This part links a sliding rod to a gear and carries a tape roller; it travels 12 mm back. Datum: rod axis, y = 0 at the case wall that stops it forward, z up.

- Rod: flats 1.4 wide x 2.2 high from y = 0 to 2.5, then round, 2.7, to y = 4. Joined from above.
- Gear: module 1, 25 teeth, 20 degrees, axis (−19.5, 30), z = 3.75 to 5.55.
- Roller: bore 3.4, length 7.2, centred on z = 0 at (−1, 43.2).
- Tape, 4.5 wide, arrives at x = −2.8, passes the roller's +x side and leaves forward on its −x side, pulling 3.5 N per strand.
- Clean tape, also 4.5 wide and centred on z = 0, runs past at x = 3.4 to 4.3 and must stay clear.
- Case ribs, 1 wide: above at x = 0, tip z = 4.9; below at x = 2.1, tip z = −3.9.
- Case tooth: peak (4.75, 48.3), from the ceiling down to z = 2.75. Give a 1 N click at 11.1 mm.

Forward pull on the rod: 13 N. Ceiling z = 6.3. 200,000 a year.

Teeth, snap, click and roller pin all fit in one acetal moulding, which has the spring for the snaps and slides dry on the ribs.

A plate 1.8 thick, level with the gear, carries nine teeth: enough for 12 mm of travel with the mesh always full. A groove 1.3 wide runs on the upper rib. A spine reaches down to the lower rib, so the plate can't tip.

A fork with tines 1.1 thick snaps over the rod's flats. Its barbs spread about 0.3 over 4.9 of length, a strain near 2%. The plate's front edge takes the stop.

The click's arm is 10.5 long, 1 thick and 2.8 high: 1.6 N/mm, so 0.75 of bend gives 1.2 N.

The roller's pin is 3.2 thick. Two strands pull 7 N at mid length: 7 x 3.75/3.2 = 8 MPa at the root. Its end is heat-staked over the roller. Two posts steer the tape past the rod and across to the roller's far side.

The part in FreeCAD (millimetres):

```python
"""Rack. The brief's y = 0 lies at y = 101.3 (plate_y0) here; x and z are the same."""

import math
import FreeCAD as App
import Part
from FreeCAD import Vector

length = 197
rib_draft = 0.5
rib_t = 1
play = 0.15
take_up_at = (-19.5, 131.3)
module, teeth, pressure_angle, backlash, gear_z, gear_t = 1, 25, 20, 0.15, 3.75, 1.8
pitch_r = module * teeth / 2
tail_roller_at = (-1, 144.5)
roller_pin = 3.2
pin_root = 0.4
pin_head_d = 4.6
pin_head_h = 0.6
rod_d = 2.7
seat_y = 96
plate_y0, plate_y1, plate_x, tail_y, tail_d, rack_teeth, groove_z = 101.3, 141, 4.6, 144, 8, range(-7, 2), 4.75
spine_x, spine_y1, guide_r, tape_posts = 2.1, 137, 1, [(-1.7, 106.7), (-0.3, 112)]
fork_gap, fork_h, fork_t, fork_w, fork_barb, fork_l = 1.5, 2.3, 1.1, 2.5, 0.35, 3
fork_end = plate_y0 + fork_w
click_y = 138.5
click_l = 10.5
click_t = 1
click_z = 2.75
click_h = 0.9
click_flanks = (35, 50)  # the push climbs the first, the return the second


def tan(degrees):
    return math.tan(math.radians(degrees))


def prism(points, direction):
    """A polygon, extruded."""
    return Part.Face(Part.makePolygon(points + points[:1])).extrude(direction)


def rib(x, y0, y1, root, tip, w=rib_t):
    """A drafted rib along y, from the height of its root down to that of its tip."""
    h, l = root - tip, y1 - y0
    inset = h * tan(rib_draft)
    wedge = Part.makeWedge(
        -w / 2, 0, -l / 2, inset - l / 2, inset - w / 2,
        w / 2, h, l / 2, l / 2 - inset, w / 2 - inset,
    )
    return wedge.rotated(Vector(0, 0, 0), Vector(1, 0, 0), -90).translated(Vector(x, (y0 + y1) / 2, root))


def post(at, d, root, tip):
    """A drafted post, from the height of its root down to that of its tip."""
    h = root - tip
    return Part.makeCone(d / 2 - h * tan(rib_draft), d / 2, h, Vector(*at, tip))


def fork_window():
    """The opening in the rack plate through which the mould forms the fork's barbs."""
    return rib(0, plate_y0 - 1, fork_end + play, gear_z + gear_t, -fork_h / 2, fork_gap + 0.1)


staked = True

rack_x, root, foot = take_up_at[0] + pitch_r, 1.25 * module, -gear_z
arm_x, arm_y0, arm_y1, slot_x = plate_x - click_t, click_y - click_l, click_y + click_h / tan(click_flanks[0]), spine_x + rib_t / 2
half, slope = (math.pi * module - backlash) / 4, module * tan(pressure_angle)

outline = [(rack_x + root, plate_y0)]
for k in rack_teeth:
    y = take_up_at[1] + (k + 0.5) * math.pi * module
    outline += [
        (rack_x + root, y - half - 1.25 * slope),
        (rack_x - module, y + slope - half),
        (rack_x - module, y + half - slope),
        (rack_x + root, y + half + 1.25 * slope),
    ]
outline += [(rack_x + root, plate_y1), (slot_x, plate_y1), (slot_x, arm_y0), (plate_x, arm_y0), (plate_x, plate_y0)]

p = prism([Vector(x, y, gear_z) for x, y in outline], Vector(0, 0, gear_t))
tail = Part.makeCylinder(tail_d / 2, gear_t)
tail.rotate(Vector(0, 0, 0), Vector(0, 0, 1), -90)  # puts the seam inside the plate
p = p.fuse(tail.translated(Vector(0, tail_y, gear_z)))
p = p.cut(rib(0, seat_y, length, gear_z + gear_t, groove_z, rib_t + 2 * play))  # runs on the top's rail

# the click's arm
arm = prism(
    [
        Vector(arm_x, arm_y0 - 3, click_z),
        Vector(plate_x, arm_y0 - 3, click_z),
        Vector(plate_x, click_y - click_h / tan(click_flanks[1]), click_z),
        Vector(plate_x + click_h, click_y, click_z),
        Vector(plate_x, arm_y1, click_z),
        Vector(arm_x, arm_y1, click_z),
    ],
    Vector(0, 0, gear_z + gear_t - click_z),
)
p = p.fuse(arm)

# A fork snaps over the rod's neck, and a rib holds down the rod's end
x, z = fork_gap / 2, -fork_h / 2
fork_mouth = prism(
    [
        Vector(x - fork_barb, plate_y0, z),
        Vector(x - fork_barb, plate_y0, z - 0.4),
        Vector(x, plate_y0, -fork_l),
        Vector(-x, plate_y0, -fork_l),
        Vector(fork_barb - x, plate_y0, z - 0.4),
        Vector(fork_barb - x, plate_y0, z),
    ],
    Vector(0, fork_w, 0),
)
p = p.fuse(rib(0, plate_y0, fork_end, gear_z, -fork_l, fork_gap + 2 * fork_t))
p = p.cut(fork_window())
p = p.cut(fork_mouth)
p = p.fuse(rib(0, fork_end + play, tape_posts[0][1], gear_z, rod_d / 2 + 0.05))

# Spine and tape posts
post_x, post_y = tape_posts[0]
p = p.fuse(rib(spine_x, post_y - rib_t / 2, spine_y1, gear_z, foot))
p = p.fuse(rib((spine_x + post_x) / 2, post_y - rib_t / 2, post_y + rib_t / 2, gear_z, foot, spine_x - post_x))
for at in tape_posts:
    p = p.fuse(post(at, 2 * guide_r, gear_z, foot))

# The tail roller's pin, whose end is staked over the roller
p = p.fuse(post(tail_roller_at, roller_pin, gear_z, foot))
pin_base = Part.makeCone(
    roller_pin / 2 - 0.05, roller_pin / 2 + pin_root, pin_root, Vector(*tail_roller_at, gear_z - pin_root)
)
p = p.fuse(pin_base)
d = pin_head_d if staked else roller_pin - 2 * (gear_z - foot) * tan(rib_draft)
pin_head = Part.makeCylinder(
    d / 2, pin_head_h * (pin_head_d / d) ** 2, Vector(*tail_roller_at, foot), Vector(0, 0, -1)
)
p = p.fuse(pin_head)

result = p.removeSplitter()
Part.show(result)
```
